The supply lead of a fruit lane plugs into a panel socket at the side of an aluminium rail, and the socket needs a holder. The rail offers a flat face with a 6 mm slot for M6 nuts. The socket has to point along the rail. It has an M10 x 0.75 thread 12 long, a round flange 13 across that seats on the front, and a nut 12 across flats and 2.5 thick behind; its leads leave at the back.

Leave room for a plug 15 across in front of it, and for a key to the fixing screw, an M6 button head 10.5 across and 3.3 high. Someone will tug the cable, so reckon with 50 N along the rail. The air is damp. We make 2,000 a year.

The socket stands square to the rail's face, so an angle with one bend is the simplest holder. I cut it by laser from 1.9 mm stainless 304 and bend it with an inner radius of 1.9.

The socket's 10.2 mm hole lies 14 mm above the rail. A plug of 15 mm then comes down to 6.5 mm, and passes over the fixing screw, whose head ends at 5.2. The nut, 13.9 mm over its corners, stays 7 mm clear of the rail.

The screw's 6.2 mm hole is 11 mm in front of the socket's seat, so a straight key passes the socket before the cable is plugged in. The strip is 18 mm wide, enough for nut and screw head. A tug of 50 N at 14 mm bends it with 700 N mm over 10.8 mm³, so 65 MPa, far below what the steel yields at. The free corners are rounded to 4 mm and the piece is tumbled.

The part in build123d (millimetres):

```python
"""Socket bracket. An angle with its foot on z = 0; the socket seats on x = 0."""

from build123d import *

BRACKET_CORNER = 4
BRACKET_HOLE = 6.2
SOCKET_HOLE = 10.2
ANGLE_T, ANGLE_W, ANGLE_FOOT, ANGLE_REACH, ANGLE_SCREW_X, ANGLE_SOCKET_Z = 1.9, 18, 20, 23, 11, 14


def outline(*corners):
    """A face through corners (u, v) or (u, v, radius)."""
    with BuildSketch() as face:
        with BuildLine():
            Polyline(*[c[:2] for c in corners], close=True)
        make_face()
        for c in corners:
            if len(c) > 2:
                fillet(face.vertices().sort_by_distance((*c[:2], 0))[0], c[2])
    return face.sketch


def discs(d, *centres):
    with BuildSketch() as face:
        with Locations(*centres):
            Circle(d / 2)
    return face.sketch


t = ANGLE_T
with BuildPart() as angle:
    extrude(Plane.XZ * outline((-t, 0, 2 * t), (ANGLE_FOOT, 0), (ANGLE_FOOT, t), (0, t, t), (0, ANGLE_REACH), (-t, ANGLE_REACH)), amount=ANGLE_W / 2, both=True)
    fillet(angle.edges().filter_by(Axis.Z).group_by(Axis.X)[-1] + angle.edges().filter_by(Axis.X).group_by(Axis.Z)[-1], BRACKET_CORNER)
    extrude(discs(BRACKET_HOLE, (ANGLE_SCREW_X, 0)), amount=t, mode=Mode.SUBTRACT)
    extrude(Plane.YZ * discs(SOCKET_HOLE, (0, ANGLE_SOCKET_Z)), amount=-t, mode=Mode.SUBTRACT)

result = angle.part
```
